An arm hangs from a carriage and ends in the axle of a litter scoop. The axle stands square to the arm.

Datum: the point where the arm's and the axle's centre lines cross.

- Carriage: holds the arm from 141.5 to 167 mm above the datum, in a bore of 8.05 mm, with a 3 mm cross pin at 154 mm.
- Scoop: its hub, bore 8.3 mm, turns on the axle between 16.7 and 59.5 mm from the datum.
- Spring carrier: sits on the axle from 60 to 119 mm, pinned by 3 mm at 115 mm. Seen from the axle's free end with the arm upward, the pin rises to the right at 27° to the level.
- A bracket straddles the corner and is screwed to the arm 30 mm above the datum, with a 2.9 mm screw. It also sits on the axle from 12 to 15 mm from the datum, in a bore of 8.05 mm.
- A jam puts 57 N on the scoop's lip, 117 mm from the bowl's axis and 160 mm below the carriage, and up to twice that at the lip's far end. The push follows the bowl's turn: 50 N backward and 28 N sideways in the first case, nearly all sideways at the far end. Along the sloping arm, the lip lies 255 mm from the carriage.
- Urine, detergent, hot air.
- Yearly need: 30,000.

Arm and axle can be one bar, which avoids a joint at a loaded and dirty corner. Where the bar leaves the carriage, the first jam gives 50 N × 160 mm = 8.0 N m backward and 28 N × 255 mm = 7.1 N m sideways, together 10.7 N m. At 8 mm that is about 213 MPa; at 7 mm it would be 318. Annealed 304 yields at 205 MPa or so, and has no margin even at 8 mm. A jam at the lip's far end gives 114 N × 255 mm = 29 N m, or about 580 MPa, nearly three times the yield, and bends it. So the rod is of 17-4PH stainless steel, bent hot, then solution-treated and aged at 550 °C. That yields at about 1000 MPa. The rod stays at 8 mm, which its neighbours' bores fit. Scale from the heat is pickled off, since bores of 8.05 mm leave it no room. The bar is weakest at the hole for the bracket's screw, which opens on the two faces that a sideways push loads most. There the far-end jam gives 114 N × 144 mm = 16.4 N m on a section modulus of only 21.3 mm³, or about 770 MPa, which still leaves room for the twist. Stainless steel needs no paint, which the scoop's hub would wear away.

The bar is bent once, to a centre-line radius of 12 mm. The axle is therefore straight from 12 mm on, just where the bracket's bore begins, and before the hub begins at 16.7 mm. Holes are drilled after bending and hardening, in a jig that locates on both legs, since both would otherwise shift them. There are three: 3 mm for the carriage's pin, 3.1 mm for the bracket's screw, and 3 mm near the axle's end. The last is turned to the angle at which the spring is wound up.

CAD program (build123d, mm):

```python
"""Scoop rod. Bent hot from round bar of 17-4PH stainless steel, then hardened: the long leg is the arm and runs up z, the short one is the scoop's axle and lies along x. The brief's datum is at x = 110, y = 0, z = 0."""

import math
from build123d import *

SHAFT_D = 8
TRACK_SLOPE = 53
ROD_X = 110
CARRIAGE_END = 17
CROSS_PIN_Z = 4
CROSS_HOLE = 3
AXLE_END = -9
ARBOR_PIN_X = -5
ROD_L, ROD_BEND, HOLDER_SCREW = 150, 12, 30  # ROD_L: from the axle up to the level from which the carriage's pin is measured
ROD_HOLES = [(HOLDER_SCREW, 3.1), (ROD_L + CROSS_PIN_Z, CROSS_HOLE)]  # height, diameter
TIP = 82
SPRING_COILS = 17.05
SCOOP_TURN = 90 - TRACK_SLOPE  # how far the arm leans from upright, in degrees


def slope(degrees):
    return math.tan(math.radians(degrees))


def pin(x, y, z0, z1, d, draft=0):
    """A round pin of diameter d at z0 that narrows toward z1."""
    plane, length = Plane((x, y, z0), x_dir=(1, 0, 0), z_dir=(0, 0, z1 - z0)), abs(z1 - z0)
    return Solid.make_cone(d / 2, d / 2 - length * slope(draft), length, plane) if draft else Solid.make_cylinder(d / 2, length, plane)


def pin_x(y, z, x0, x1, d, draft=0):
    return pin(y, z, x0, x1, d, draft).moved(Location(Plane.YZ))


ARBOR_ON_ROD = Rot(SCOOP_TURN - TIP + 360 * (SPRING_COILS % 1), 0, 0) * Location(Plane.YZ)

top = ROD_L + CARRIAGE_END
with BuildPart() as rod:
    with BuildLine(Plane.XZ):
        FilletPolyline((ROD_X, top), (ROD_X, 0), (AXLE_END, 0), radius=ROD_BEND)
    with BuildSketch(Plane.XY.offset(top)), Locations((ROD_X, 0)):
        Circle(SHAFT_D / 2)
    sweep()
    add([pin_x(0, z, ROD_X - 6, ROD_X + 6, d) for z, d in ROD_HOLES] + [pin_x(0, ARBOR_PIN_X, -6, 6, CROSS_HOLE).moved(ARBOR_ON_ROD)], mode=Mode.SUBTRACT)

result = rod.part
```
